Each leg of a pallet stacker stands on two rollers in a tilting rocker, so that both stay on the floor. This pin is the rocker's pivot.

Positions are measured along the pin from the leg's outer face.

- Leg sides: 0 to 20 mm and 110 to 130 mm, each with a 20 mm reamed bore.
- Rocker plates: 8 mm thick, 20 mm bores, centred at 24.8 and 105.2 mm.
- An M8 thread comes down into the outer side's bore at 10 mm.
- The fork slides past both leg faces with 4 mm to spare, so nothing may stand proud.
- The pin goes in from the outer face and must come out again for roller changes.
- Load: 7.2 kN, doubled for shocks at floor joints. Motion: a few degrees of tilt.
- Dusty floor level, greased at assembly. Yearly need: 600.

With no room for heads or clips outside the leg, the pin is a plain cylinder exactly 130 mm long. It is turned from C45 bar in two set-ups, ground and blackened. At 19.94 mm it slides through all four bores by hand.

A groove 9 mm wide, turned down to 18 mm, lies under the M8 thread. A set screw bearing in it stops the pin from moving endways. Chamfers of 1 mm lead the pin through the rocker plates.

Each rocker plate presses with 3.6 kN close beside a leg side. Taken to the middle of that side the lever is 14.8 mm, so the moment is 53 N·m. Even at the grooved 18 mm section that is 93 MPa, or 186 MPa with the shock load. C45 stands that without hardening. Pressure in the rocker bores is 3,600 N / (8 × 20 mm²) = 23 MPa, fair for a slow, greased tilt.

CAD program (build123d, mm):

```python
"""Rocker pin."""

from build123d import *

PLATE_T = 20
LEG_W = 130
PIN_D = 20


def outline(*corners):
    """A closed face through corners (u, v) or (u, v, radius)."""
    with BuildSketch() as sketch:
        Polygon(*[c[:2] for c in corners], align=None)
        for c in corners:
            if len(c) > 2:
                fillet(sketch.vertices().sort_by_distance((*c[:2], 0))[0], c[2])
    face = sketch.face()
    return face if face.normal_at().Z > 0 else -face


def spin(*corners, mode=Mode.ADD):
    """Revolves corners (diameter, z) about z."""
    revolve(Plane.XZ * outline(*[(c[0] / 2, *c[1:]) for c in corners]), Axis.Z, mode=mode)


def grooved(d, length, grooves=(), chamfer=1):
    """Corners of a pin from z = 0, with grooves (diameter, from, to)."""
    return [(0, 0), (d - 2 * chamfer, 0), (d, chamfer), *[p for g, a, b in grooves for p in ((d, a), (g, a), (g, b), (d, b))], (d, length - chamfer), (d - 2 * chamfer, length), (0, length)]


with BuildPart() as pin:
    spin(*grooved(PIN_D - 0.06, LEG_W, [(18, PLATE_T / 2 - 4.5, PLATE_T / 2 + 4.5)]))  # the set screw bears in the groove

result = pin.part
```
